- Seals a small speaker to the inside of a round shell, so that its sound leaves by the grille and doesn't leak back into the housing.
- Measured from the centre of the ball-shaped shell, y rearward, z up: inside radius 45.7 mm.
- Speaker: 20 mm across, axis along y at z -7.8. Its flat rim faces the shell at y 41 and is 1.6 mm wide. Ledges behind it take the push.
- The grille's holes lie within 16.5 mm about the same axis.
- Two upright walls, some 20.4 mm apart, stand beside the speaker, which is lowered between them with the gasket already on it.
- The gap is far from even: about 4.7 mm at the top and 1.1 mm at the bottom.
- It must seal for years, in air that warms to some 45 °C. One a robot, 100,000 a year.

A flat foam ring can't seal a gap that changes fourfold, so the gasket is a moulded wedge. EPDM keeps its spring for years under steady squeeze.

One face is flat, for the speaker's rim. The other is a ball of the shell's own radius, shifted 0.6 mm rearward and 0.8 mm up. That shift makes the thick top stand out more than the thin bottom. Along the middle of the rim it is squeezed by some 11% at the top and 16% at the bottom, so the bottom is pressed about one and a half times as hard as the top, or somewhat more. A shift rearward alone would be far less even: it would squeeze the bottom by some 30%.

The bore is 17 mm, just outside the grille's holes.

A round wedge could turn and leak. Its upper half therefore has square shoulders, 20 mm across, which stand between the two walls and keep the thick side up. The mould parts at the flat face, and nothing is undercut.

The part in FreeCAD (millimetres):

```python
"""Speaker gasket. A wedge-shaped ring that seals the speaker's flat rim to the shell. Two shoulders key it between the walls beside the speaker, thick side up."""

import math

import FreeCAD as App
import Part
from FreeCAD import Vector

BALL_R = 47.5
WALL = 1.8
ROOM_R = BALL_R - WALL
GRILLE_Z = -7.8
SPEAKER_D = 20
SPEAKER_Y = 41
GASKET_BORE, GASKET_SQUEEZE = 17, (0, 0.6, 0.8)

r = SPEAKER_D / 2
depth = BALL_R - SPEAKER_Y
shoulder_z = GRILLE_Z + 6.5
shoulder_x = math.sqrt(r**2 - (shoulder_z - GRILLE_Z) ** 2)


def point(x, z):
    return Vector(x, SPEAKER_Y, z)


outline = Part.Wire([
    Part.Arc(point(-r, GRILLE_Z), point(0, GRILLE_Z - r), point(r, GRILLE_Z)).toShape(),
    Part.LineSegment(point(r, GRILLE_Z), point(r, shoulder_z)).toShape(),
    Part.LineSegment(point(r, shoulder_z), point(shoulder_x, shoulder_z)).toShape(),
    Part.Arc(point(shoulder_x, shoulder_z), point(0, GRILLE_Z + r), point(-shoulder_x, shoulder_z)).toShape(),
    Part.LineSegment(point(-shoulder_x, shoulder_z), point(-r, shoulder_z)).toShape(),
    Part.LineSegment(point(-r, shoulder_z), point(-r, GRILLE_Z)).toShape(),
])
gasket = Part.Face(outline).extrude(Vector(0, depth, 0))
gasket = gasket.cut(Part.makeCylinder(GASKET_BORE / 2, depth + 2, point(0, GRILLE_Z) - Vector(0, 1, 0), Vector(0, 1, 0)))
gasket = gasket.common(Part.makeSphere(ROOM_R, Vector(*GASKET_SQUEEZE)))

result = gasket
Part.show(result)
```
